Hang a 12 mm round aluminium rail, a tube with a 2 mm wall, under a drone, and hold it so that it can neither slide nor turn. All heights are from the rail's axis. The seat above is flat, 18.8 mm up: at some places a 12 mm round spacer, at others a 7 mm post end level with a plastic floor. One upright M4 screw or rod passes through a 4.5 mm hole across the rail. Where it is an M4 x 65 screw, its thread begins 43 mm up and needs 10 mm of engagement; a rod takes a lock nut below. The worst hanger carries about 300 N in a hard landing, and all of them see vibration and rain. Eight per aircraft make 480 a year.

The upright screw is there anyway, so I let it do the clamping too. The hanger is an eye, reamed to 12 mm and slit 2.5 mm wide on one side. Tightening the screw through the rail closes the slit and grips the tube, and the screw itself stops the rail from sliding or turning.

It is milled from 6061-T6 flat bar, 14 mm long along the rail. Beside the eye it is 18 mm wide, which leaves 3 mm of wall; the unslit side acts as the hinge. It tapers to 12 mm at both ends to save weight, still wide enough for the spacer above and the 7 mm screw head or nut below.

The lower face lies 12 mm under the axis. That is what gives a 65 mm screw its 10 mm of thread. Small chamfers in the eye help the rail in.

The part in CadQuery (millimetres):

```python
"""Rail hanger. A slit eye, which the screw or rod through the rail draws shut; the rail runs along z, and +y is up"""

import cadquery as cq

SEAM_GAP = 0.2
RAIL_D = 12
UPPER_RAIL_Z = 346
LOWER_RAIL_Z = 242
HANGER_R = 9
HANGER_TOP = 12
HANGER_BOSS = 12
HANGER_SLIT = 2.5
CLAMP_L = 14
CLAMP_STEM = 16
BOBBIN_H = 11
POD_TOP_H = 38
POD_BOTTOM_H = 20
CLEAR = {2.5: 2.9, 3: 3.4, 4: 4.5, 5: 5.5}
LEAD_IN = 0.4
POD_TOP_Z = UPPER_RAIL_Z - CLAMP_STEM - BOBBIN_H
SEAM_Z = POD_TOP_Z - POD_TOP_H
POD_BOTTOM_Z = SEAM_Z - SEAM_GAP - POD_BOTTOM_H
HANGER_H = POD_BOTTOM_Z - LOWER_RAIL_Z


def rod(at, d, length):
    """A round boss, or a hole, from the place given along its z."""
    return cq.Workplane(at).circle(d / 2).extrude(length)


def hanger_outline():
    side = [(HANGER_TOP / 2, -HANGER_BOSS), (HANGER_R, 2 - HANGER_R), (HANGER_R, HANGER_R - 2), (HANGER_TOP / 2, HANGER_H)]
    return cq.Workplane("XY").polyline([*side, *[(-x, y) for x, y in reversed(side)]]).close()


hanger = (
    hanger_outline()
    .moveTo(0, 0)
    .circle(RAIL_D / 2)
    .extrude(CLAMP_L / 2, both=True)
    .edges("%CIRCLE")
    .chamfer(LEAD_IN)
    .cut(cq.Workplane("XY").box(HANGER_R, HANGER_SLIT, CLAMP_L, centered=(False, True, True)))
    .cut(rod(cq.Plane((0, -HANGER_BOSS, 0), (1, 0, 0), (0, 1, 0)), CLEAR[4], HANGER_BOSS + HANGER_H))
)

result = hanger
```
